This piece joins a moulded drawer front to the tray behind it. Lab staff take the front off, with this piece on it, to clean the machine, so they will handle it and wipe it with ethanol.

Datum is the middle of the tray's lower front edge: y forward, z up. The tray has two M4 threads in its underside at x ±18, 13 mm behind the edge, reached from below. The drawer front has four M3 inserts, x ±50 at z 20 and z 54, in bosses that end at y 5.

At assembly we must be able to shift the front by 0.8 mm up or down, to even its seams, and by 1 mm fore and aft, to set where the drawer stops. The front is the closing stop, and the motor pushes it home with 18 N. Everything must pass a mouth spanning x ±78, z −10 to 63. 800 a year.

Hands and ethanol rule out a coat that chips, so I use bare 304 stainless, laser cut, tumbled to take off the sharp edges, and bent once.

A foot 50 mm wide goes under the tray, and an upright plate 114 mm wide, reaching z 61, goes behind the drawer front. The sheet is 2.5 mm, and so is the space between the tray's edge and the plate. An inside bend radius of the same size would clear the tray's corner only with the foot's slots at their middle or further forward: with the front set 1 mm aft, the bend would foul the corner by 0.2 mm. So the inside radius is 1.5 mm and no more, which just clears the corner there, and which annealed 304 takes.

The part sets the closing stop, so stiffness matters more than strength. With 18 N at the upper screws, 55 mm above the foot, a plate only 50 mm wide would give 0.08 mm. The foot bends too, over the 17 mm between its screws and the plate, and adds 0.07 mm at that height. That makes about 0.15 mm in all, still little beside the 1 mm of adjustment.

Both adjustments are in the slots. The four for the M3 screws are upright and allow 0.8 mm each way; the two in the foot run fore and aft and allow 1 mm. Only those two M4 screws come out for cleaning, so the seams keep their setting, but the stop has to be set again.

The model, in FreeCAD:

```python
"""Door bracket. Two screws under the open drawer take it off with the drawer front; the tray is then pushed in, and the machine lies open for cleaning.

Here y runs to the back, and the brief's datum lies at y -114, z 44.
"""

import FreeCAD as App
import Part
from FreeCAD import Vector

DOOR_SCREWS = [(s * 50, z) for s in (-1, 1) for z in (64, 98)]
TRAY_Z = 44
DOOR_PLATE_Y, DOOR_PLATE_T, DOOR_FOOT_SCREWS = -119, 2.5, [(s * 18, -101) for s in (-1, 1)]
CLEAR = {3: 3.4, 4: 4.5, 5: 5.5, 6: 6.6}
BEND_R = 1.5  # inside, at most: clears the tray's corner with the front set 1 mm aft


def folded(x, points, thickness, length):
    """Sheet along a centre line, bent to the inside radius BEND_R."""
    (y, top), (_, z), (end, _) = points  # down, then to the back
    t = thickness / 2
    outline = [(y - t, top), (y - t, z - t), (end, z - t), (end, z + t), (y + t, z + t), (y + t, top)]
    wire = Part.makePolygon([Vector(x, *p) for p in outline + outline[:1]])
    sheet = Part.Face(wire).extrude(Vector(length, 0, 0))
    for side, radius in ((t, BEND_R), (-t, BEND_R + thickness)):
        corner = Vector(x + length / 2, y + side, z + side)
        sheet = sheet.makeFillet(radius, [e for e in sheet.Edges if e.CenterOfMass.distanceToPoint(corner) < 0.01])
    return sheet


def slot(separation, width, height):
    """Slot along y, centred on the origin, and extruded up from it."""
    h, r = separation / 2, width / 2
    wire = Part.Wire([
        Part.LineSegment(Vector(r, -h, 0), Vector(r, h, 0)).toShape(),
        Part.Arc(Vector(r, h, 0), Vector(0, h + r, 0), Vector(-r, h, 0)).toShape(),
        Part.LineSegment(Vector(-r, h, 0), Vector(-r, -h, 0)).toShape(),
        Part.Arc(Vector(-r, -h, 0), Vector(0, -h - r, 0), Vector(r, -h, 0)).toShape(),
    ])
    return Part.Face(wire).extrude(Vector(0, 0, height))


y, z = DOOR_PLATE_Y + DOOR_PLATE_T / 2, TRAY_Z - DOOR_PLATE_T / 2
bracket = folded(-25, [(y, z + 12), (y, z), (DOOR_FOOT_SCREWS[0][1] + 6, z)], DOOR_PLATE_T, 50)

width = 2 * DOOR_SCREWS[-1][0] + 14
plate = Part.makeBox(width, DOOR_PLATE_T, DOOR_SCREWS[-1][1] - z, Vector(-width / 2, DOOR_PLATE_Y, z + 7))
plate = plate.makeFillet(4, [e for e in plate.Edges if abs(e.Length - DOOR_PLATE_T) < 0.01])
bracket = bracket.fuse(plate).removeSplitter()

cuts = []
for sx, sz in DOOR_SCREWS:  # the seams above and below are set here
    hole = slot(1.6, CLEAR[3], DOOR_PLATE_T + 2)
    hole.Placement = App.Placement(Vector(sx, DOOR_PLATE_Y + DOOR_PLATE_T + 1, sz), App.Rotation(Vector(1, 0, 0), 90))
    cuts.append(hole)
for sx, sy in DOOR_FOOT_SCREWS:  # where the drawer stops is set here
    cuts.append(slot(2, CLEAR[4], 2 * DOOR_PLATE_T).translated(Vector(sx, sy, z - DOOR_PLATE_T)))

result = bracket.cut(cuts).removeSplitter()
Part.show(result)
```
